The head of our tripod frame is a sandwich with electronics inside, and this is its upper plate. Five a year.

Take the centre as datum. Everything repeats at 120°; for one leg, +y points toward it. The underside rests on a hinge fork, with screws of 3.5 mm at (±32, 134), and on two spacers with the same screws at (±60, -222). The leg's tip is 96 mm wide and swings about a pin at y = 145, 28 mm below the underside. At its steepest lean inward it comes to y = 154 at 5 mm above the underside, and it passes up through the plate's level.

Each leg pushes inward with about 47 N, shared with a lower plate 52 mm beneath. Two 2.4 GHz antennas are glued to the underside. Boards and boxes below reach out along the -y arms and should be covered. Indoors, 4 m up, so keep it light.

The three inward pushes balance within the plates, and a share of 47 N is small. So the antennas decide the material: a metal lid would screen them. Clear acrylic lets the signal through and shows the board's state. At 5 mm it spans the fork and spacer screws and stays light. It is flat, so it is laser-cut, and its holes are drilled.

The outline has three arms, 244 mm wide and 280 mm long, over the electronics. Between them, facing each leg, is a notch 116 mm wide. That leaves 10 mm on either side of the leg's tip. The notch's floor is at 146 mm, 8 mm clear of the tip at its steepest lean and 12 mm beyond the fork's screws.

All corners have a 4 mm radius, because acrylic cracks from sharp inner corners. Twelve 4 mm holes take the screws.

The part in CadQuery (millimetres):

```python
"""Top plate."""

import math
import cadquery as cq

CLEAR = {2.2: 2.6, 2.9: 3.4, 3: 3.4, 3.5: 4, 4: 4.5, 4.2: 4.8, 6: 6.6}     # screw: clearance hole


def polar(radius, angle):
    turn = math.radians(angle)
    return (radius * math.cos(turn), radius * math.sin(turn))


def grid(xs, ys):
    return [(x, y) for x in xs for y in ys]


def both(size):
    return (-size, size)


def turned_by(points, angle):
    return [polar(math.hypot(x, y), math.degrees(math.atan2(y, x)) + angle) for x, y in points]


def threefold(points):
    return [p for angle in LEG_ANGLES for p in turned_by(points, angle)]


def mirrored(half):
    return [*half, *((-x, y) for x, y in reversed(half))]


LEG_ANGLES = (0, 120, 240)
TOP_T = 5
ARM_HALF = 122
TOP_ARM_L = 280
NOTCH_HALF = 58
FORK_HEADS = grid(both(32), (134,))
SPACERS = grid(both(60), (-222,))


def apex_outline(arm, notch):
    side = (ARM_HALF + NOTCH_HALF / 2) / math.cos(math.radians(30))
    arm_end = turned_by([(-ARM_HALF, -arm), (ARM_HALF, -arm)], 120)
    return threefold([*arm_end, *mirrored([(NOTCH_HALF, side), (NOTCH_HALF, notch)])])


result = (
    cq.Workplane("XY")
    .polyline(apex_outline(TOP_ARM_L, 146))
    .close()
    .extrude(TOP_T)
    .edges("|Z")
    .fillet(4)
    .faces(">Z")
    .workplane(origin=(0, 0, TOP_T))
    .pushPoints(threefold(FORK_HEADS + SPACERS))
    .hole(CLEAR[3.5])
)
```
